Design the middle shell of a 55 mm servo motor. It joins the two end pieces, holds the stator and sheds about 49 W. Datum: shaft axis and front face; depths run rearward, angles are seen from the front.

- Length 102.5 mm, inside a 55 mm square.
- Each end piece enters with a 48.97 mm spigot, 5.5 mm long, with an O-ring of 1.5 mm cord in a 46.6 mm groove.
- Stator ring 49.09 mm outside, depth 25.5 to 47.5 mm, entering from the front and held by shrinkage up to 120 °C.
- Behind it, an insulating sleeve 47.96 mm outside, 15 mm long.
- A fork with a 2.3 mm gap, reaching radius 23.3 mm at 305 degrees, depth 67.6 to 83.6 mm, must find a key there to clock the stator.
- Four M3 tie screws at (±14.6, ±23.5).
- Machine screws at (±22.3, ±22.3) with 8.5 mm heads need room behind them for a key.
- 10,000 a year.

Everything outside the bore is the same along the whole length, which suits an extrusion. 6063-T6 extrudes well and conducts heat. The profile brings the four 3.4 mm tie holes, so nobody drills 102.5 mm deep. It also brings the 2 mm key rib and the corner grooves, whose 4.5 mm radius passes an 8.5 mm screw head.

The raw bore is 47.6 mm. From the front it is bored to 49 mm for 47.5 mm, which leaves a shoulder for the stator, then to 48 mm for the sleeve. The rear is bored to 49 mm for 6.5 mm. The key rib survives between these bores.

The stator is 0.09 mm oversize. Warming by 100 K costs about 49 x 11e-6 x 100 = 0.05 mm of that, so it still grips. The side wall is 3 mm over the 49 mm bores. Lead-ins at both mouths spare the O-rings.

CAD program (CadQuery, mm):

```python
"""Housing; z = 0 is its rear face, and +z runs toward the front."""

import math
import cadquery as cq

FRAME = 55
AXIS_H = FRAME / 2
PLATE_T = 8.5
HOUSING_L = 102.5
MOUNT_CIRCLE = 63
LEAD_IN = 0.4
CLEAR_D = 3.4
SIDE_END = (24.1, 19)
EAR = (18.6, 25)
FLAT_HALF = 15
GROOVE_R = 4.5
TIE_AT = (14.6, 23.5)
BORE_D, LINER_SEAT_D, RAW_BORE_D = 49, 48, 47.6
KEY_RIB_W, KEY_RIB_R, KEY_RIB_ANGLE = 2, 21.5, 305  # extruded in the bore, it clocks the stator
SPIGOT_L = 5.5
LINER_L = 15
X_STACK = -56  # the stator's rear face, from the motor's mounting face, which lies PLATE_T in front of the housing


def polar(r, angle):
    return r * math.cos(math.radians(angle)), r * math.sin(math.radians(angle))


def corners(u, v):
    return [(u, v), (-u, v), (-u, -v), (u, -v)]


TIES = corners(*TIE_AT)
MOUNTS = corners(*polar(MOUNT_CIRCLE / 2, 45))


def half_section(points):
    """The half section of a round piece, from (radius, z) corners."""
    return cq.Workplane("XZ").polyline(points).close()


FRONT_SEATS = [(BORE_D, -PLATE_T - X_STACK), (LINER_SEAT_D, -PLATE_T - X_STACK + LINER_L + 1)]
REAR_SEATS = [(BORE_D, SPIGOT_L + 1)]
GROOVE_BOX = 20
GROOVES = corners(*[MOUNTS[0][0] - GROOVE_R + GROOVE_BOX / 2] * 2)


def body_outline():
    """The outer section of the housing before its corners are grooved."""
    (x, y), (ear_x, ear_y) = SIDE_END, EAR
    return (
        cq.Workplane("XY")
        .moveTo(x, -y)
        .threePointArc((AXIS_H, 0), (x, y))
        .lineTo(ear_x, ear_y)
        .lineTo(FLAT_HALF, AXIS_H)
        .lineTo(-FLAT_HALF, AXIS_H)
        .lineTo(-ear_x, ear_y)
        .lineTo(-x, y)
        .threePointArc((-AXIS_H, 0), (-x, -y))
        .lineTo(-ear_x, -ear_y)
        .lineTo(-FLAT_HALF, -AXIS_H)
        .lineTo(FLAT_HALF, -AXIS_H)
        .lineTo(ear_x, -ear_y)
        .close()
    )


def is_groove_lip(edge):
    wall = MOUNTS[0][0] - GROOVE_R
    near, far = sorted((abs(edge.Center().x), abs(edge.Center().y)))
    return abs(near - wall) < 0.01 and far > SIDE_END[0]


def housing_seat(seats):
    """The stepped bore in one end of the housing, as radius and depth; its lead-in spares the O-ring."""
    points = [(BORE_D / 2 + LEAD_IN, 0), (BORE_D / 2, 1)]
    for (d, depth), (following, _) in zip(seats, seats[1:] + [(2 * KEY_RIB_R - 1, 0)]):
        points += [(d / 2, depth), (following / 2, depth)]
    return points


grooves = (
    cq.Workplane("XY")
    .pushPoints(GROOVES)
    .rect(GROOVE_BOX, GROOVE_BOX)
    .extrude(HOUSING_L)
    .edges("|Z")
    .fillet(GROOVE_R)
)

key_rib = (
    cq.Workplane("XY")
    .transformed(rotate=(0, 0, KEY_RIB_ANGLE))
    .center(KEY_RIB_R + 5 / 2, 0)
    .rect(5, KEY_RIB_W)
    .extrude(HOUSING_L)
)
bore = (
    cq.Workplane("XY")
    .circle(RAW_BORE_D / 2)
    .extrude(HOUSING_L)
    .cut(key_rib)
    .edges("|Z")
    .filter(lambda e: e.Center().y < -1)
    .fillet(0.5)
)

housing = (
    body_outline()
    .extrude(HOUSING_L)
    .cut(grooves)
    .edges("|Z")
    .filter(is_groove_lip)
    .fillet(0.6)
    .edges("|Z")
    .filter(lambda e: abs(abs(e.Center().x) - FLAT_HALF) < 0.01)
    .fillet(1)
    .cut(bore)
)
ties = cq.Workplane("XY").pushPoints(TIES).circle(CLEAR_D / 2).extrude(HOUSING_L)
housing = housing.cut(ties)

for seats, end, way in ((REAR_SEATS, 0, 1), (FRONT_SEATS, HOUSING_L, -1)):
    points = [(0, 0), *housing_seat(seats), (0, seats[-1][1])]
    seat = half_section([(r, end + way * z) for r, z in points]).revolve(360, (0, 0), (0, 1))
    housing = housing.cut(seat)

result = housing
```
